This plate caps a welded pedestal and carries a robot arm's base. Datum: the arm's vertical axis at the plate's upper face; x forward, y left, mm.

- Below: a column 500 square with 8 mm walls, centred at x 35, welded on.
- Arm base: M16 bolts at (−175, ±232), (−125, ±232), (268, ±17). The first pair has 25 mm guide sleeves, let in 6 mm.
- Hose post, bolted from below: M10 at (−285 ±30, −217 ±30). Hoses pull it with 1 kN, 460 above the plate.
- Limit switch on the right edge: M6 at x −162 and −118.
- Also in the right edge: an M10 thread, 20 deep, at x 260.
- The swinging arm needs room between y −265 and −105: stay behind a line from x 282 at the top to x 297, 26 lower.
- Overturning moment: 10 kNm.
- Flat seat for the base after welding.
- 400 yearly.

Welding would distort a finished seat, so the S235 plate is plasma cut with 2 mm of stock on its face. It is welded and stress relieved before milling, reaming and tapping.

Finished thickness is 28 mm. That gives the M16 bolts full-depth threads, with 19 mm left under the guide sleeves, where the drill's point takes the first 3 mm. The bolts stand only 9 to 10 mm inside the column walls, so the overturning load bends the plate little.

The outline measures 630 × 530 mm and is shifted 20 mm rearward. It overhangs the column by 120 mm there to carry the hose post. The post's 460 Nm on a 130 mm strip gives 27 MPa.

A 30° bevel, 26 mm deep, clears the arm at the front right edge; the remaining edge stays at full width beside the front bolts. A 320 mm centre hole saves 18 kg. Four small recessed holes hold the plate to its fixture, with the screw heads below the facing cut.

The model, in CadQuery:

```python
"""Top plate."""

from math import radians, tan
import cadquery as cq

TOOLING_D = 6.5
DRILL_POINT, HSS_POINT = 140, 118  # carbide drills, and the large ones
PITCH = {3: 0.5, 4: 0.7, 5: 0.8, 6: 1, 8: 1.25, 10: 1.5, 12: 1.75, 16: 2, 20: 2.5}
PLATE_EDGE = 1
TOP = (630, 530, 28)
TOP_X = -20
TOP_STOCK = 2
ARM_RELIEF_Y, ARM_RELIEF = -185, (170, 26)  # a bevel on the top plate's front edge, where the lower arm hangs past it
TOP_TOOLING_XY, TOOLING_RECESS = [(x, y) for x in (150, -150) for y in (130, -130)], (12, 7)  # holes for the fixture, whose screws lie sunk under the facing cut
POST_Y = -237
POST_FOOT_X = -375
BASE_BOLT_XY = [(-175, 232), (-175, -232), (-125, 232), (-125, -232), (268, 17), (268, -17)]  # the first two have guide sleeves
SLEEVE_D, SLEEVE_IN = 25, 6


def corners(x, y):
    return [(x, y), (-x, y), (-x, -y), (x, -y)]


WHISKER_SEAT = cq.Workplane("XZ", origin=(-140, -TOP[1] / 2, -TOP[2] / 2))
POST_SCREW_XY = [(POST_FOOT_X + 90 + x, POST_Y + 20 + y) for x, y in corners(30, 30)]
WHISKER_SCREW_XY = [(-22, 0), (22, 0)]


def point_length(d, point=0):
    return d / 2 / tan(radians((point or (DRILL_POINT if d < 24 else HSS_POINT)) / 2))


def sink(places, *wall):
    """Round holes with this (r, z) wall."""
    hole = cq.Workplane("XZ").polyline([(0, wall[0][1]), *wall]).close().revolve(360, (0, 0), (0, 1)).val()
    return places.eachpoint(lambda place: hole.moved(place), True)


def drilled(places, d, depth, finished_d=0, finished_depth=0, point=0):
    mouth = [(finished_d / 2, 0), (finished_d / 2, -finished_depth)] if finished_d else []
    return sink(places, *mouth, (d / 2, -finished_depth), (d / 2, -depth), (0, -depth - point_length(d, point)))


def reamed(places, d, depth, point=0):
    return drilled(places, d - 0.15, depth + 0.6, d, depth + 0.5, point)


def tapped(places, d, depth):
    pitch = PITCH[d]
    return drilled(places, d - pitch, depth + 2 * pitch, d, depth)


# A plate, chamfered on both faces round its outline and its opening
plate = (
    cq.Workplane("XY")
    .box(*TOP, centered=(True, True, False))
    .translate((TOP_X, 0, -TOP[2]))
    .edges("|Z")
    .fillet(20)
    .cut(cq.Workplane("XY").circle(320 / 2).extrude(-TOP[2]))
    .faces("|Z")
    .edges()
    .chamfer(PLATE_EDGE)
)

# Through holes
plate = (
    plate.copyWorkplane(cq.Workplane("XY"))
    .pushPoints(TOP_TOOLING_XY)
    .hole(TOOLING_D)
    .copyWorkplane(cq.Workplane("XY"))
    .pushPoints(BASE_BOLT_XY)
    .hole(16)
    .copyWorkplane(cq.Workplane("XY"))
    .pushPoints(POST_SCREW_XY)
    .hole(10)
)

# Recesses for the fixture's screws, and seats for the guide sleeves
plate = plate.cut(
    drilled(cq.Workplane("XY", origin=(0, 0, TOP_STOCK)).pushPoints(TOP_TOOLING_XY), *TOOLING_RECESS, point=HSS_POINT)
).cut(reamed(cq.Workplane("XY").pushPoints(BASE_BOLT_XY[:2]), SLEEVE_D, SLEEVE_IN - 0.5))

# A bevel of 30 degrees on the edge that runs along Y, with the cutter's run-out at its end
length, depth = ARM_RELIEF
width = depth * tan(radians(30))
front = TOP_X + TOP[0] / 2
plate = plate.cut(
    cq.Workplane("XZ", origin=(front, ARM_RELIEF_Y, 0))
    .polyline([(0, 0), (-width, 0), (0, -depth)])
    .close()
    .extrude(length / 2, both=True)
).cut(sink(cq.Workplane("XY").pushPoints([(front, ARM_RELIEF_Y + length / 2)]), (width, 0), (0, -depth)))

# Tapped holes in the side
plate = plate.cut(tapped(WHISKER_SEAT.pushPoints(WHISKER_SCREW_XY), 6, 12)).cut(
    tapped(cq.Workplane("XZ", origin=(front - 35, -TOP[1] / 2, -TOP[2] / 2)).pushPoints([(0, 0)]), 10, 20)
)

result = plate
```
